A lithium pouch cell lies in an ABS tray that children will handle. Close the tray's top for good, with no screws and nothing standing above its rim.

Heights are from the aircraft's floor, x runs forward, in mm.

- The rim is at z = 29.8.
- Inside, the tray is 19.6 wide and its front wall is at x = 13.9. Its tail follows an egg, x = -3.9 + 30.1 cos t and y = 20.8 sin t (1 + 0.12 cos t), ending at x = -34.
- The side walls, 1.0 thick, are cut down to z = 28.6 from x = -28 to -5.8 and from -0.2 to 7.
- The cell's top is at z = 28.0, and it needs at least 0.5 to swell.
- A socket near the front, 9.2 wide and from x = 12.9 forward, reaches z = 28.7 and must not be crushed.

Quantity: 100,000 a year.

With no screws and no way back in, welding is the natural joint, so the lid is ABS like the tray. It is a flat moulding, 1.0 mm thick, that lies inside the rim with 0.05 mm of play.

Four wings reach out over the cut-down side walls. Under each runs a pointed ridge, 0.2 mm high and 0.4 mm wide at its base. Ultrasound melts these ridges first and joins the lid along 2 x (21.2 + 6.2) = 55 mm of wall.

Before welding, the lid's underside is at z = 28.8 and its top is level with the rim. It sinks as the ridges melt, and the cell keeps at least 0.6 mm to swell. With a flat underside, a full 0.2 mm of sinking would press on the socket by 0.1 mm. Stopping the welder at half the ridge is no cure: the lid would then lie right on the socket, at z = 28.7, with nothing left for tolerances and a joint only half melted. The underside therefore has a recess over the socket, 0.2 mm deep and 9.6 mm wide, from x = 12.7 to the front edge; the lid is 0.8 mm thick there. The ridges can then melt fully and still leave 0.1 mm over the socket. The strength of the joint needs a test.

CAD program (build123d, mm):

```python
"""Battery lid. Lies inside the tray's rim, with four wings on its side walls. The energy directors are drawn whole; welding melts them and sinks the lid."""

import math
from build123d import *

WALL = 1.0
SEAM = 30
EGG_X, EGG_A, EGG_B, EGG_BLUNT = -3.9, 29.6, 20.3, 0.12  # egg that the tail follows, before it is grown: middle, half length, half width, bluntness of the nose
SEAM_PLAN = (1.8, 3.7, -2.9, 2.3)
BAY_FRONT, BAY_HALF, BAY_CORNER = 15.2, 11, 2
SLIDE_PLAY = 0.2
NOSE_PAD_X = (8, 13)
EAR_FRONT = -0.2
EAR_L = 5.6
TRAY_TOP, TRAY_FRONT = SEAM - SLIDE_PLAY, BAY_FRONT - 0.3
LID_PLAY, DIRECTOR = 0.05, 0.2  # play round the lid, and the height of its energy directors
WELD_RUNS = [(-28, EAR_FRONT - EAR_L), (EAR_FRONT, NOSE_PAD_X[0] - 1)]  # lengths of each side wall that the lid is welded on
RECESS_REAR, RECESS_W, RECESS_DEEP = 12.7, 9.6, 0.2  # keeps the sunken lid 0.1 clear of the socket


def egg_point(t, grow=0.0):
    return Vector(EGG_X + (EGG_A + grow) * math.cos(t), (EGG_B + grow) * math.sin(t) * (1 + EGG_BLUNT * math.cos(t)))


def egg(grow, z, size=1.0):
    """The egg at height z, its half axes grown by grow, then shrunk toward the origin by size."""
    return Wire([Edge.make_spline([egg_point(k * math.pi / 10, grow) * size + Vector(0, 0, z) for k in range(20)], periodic=True)])


TRAY_HALF = BAY_HALF - SLIDE_PLAY
LID_Z = TRAY_TOP - WALL
REBATE_Z = LID_Z - DIRECTOR

inset, middle = WALL + LID_PLAY, TRAY_HALF - WALL / 2
with BuildPart() as lid:
    with BuildSketch(Plane.XY.offset(LID_Z)):
        add(Face(egg(SEAM_PLAN[0] - 0.3 - inset, 0)))
        with Locations((TRAY_FRONT - inset, 0)):
            RectangleRounded(60, 2 * (TRAY_HALF - inset), BAY_CORNER - inset, align=(Align.MAX, Align.CENTER), mode=Mode.INTERSECT)
        for rear, front in WELD_RUNS:
            with Locations(((rear + front) / 2, 0)):
                RectangleRounded(front - rear - 0.3, 2 * (TRAY_HALF - LID_PLAY), 0.3)
    extrude(amount=WALL, dir=(0, 0, 1))
    for rear, front in WELD_RUNS:
        with BuildSketch(Plane.YZ.offset(rear + 0.5)):
            Polygon((middle - 0.03, REBATE_Z), (middle + 0.03, REBATE_Z), (middle + DIRECTOR, LID_Z), (middle - DIRECTOR, LID_Z), align=None)
            mirror(about=Plane.YZ)
        extrude(amount=front - rear - 1)
    with Locations((RECESS_REAR, 0, LID_Z)):  # recess over the socket, open at the front edge
        Box(TRAY_FRONT - RECESS_REAR, RECESS_W, 2 * RECESS_DEEP, align=(Align.MIN, Align.CENTER, Align.CENTER), mode=Mode.SUBTRACT)

result = lid.part
```
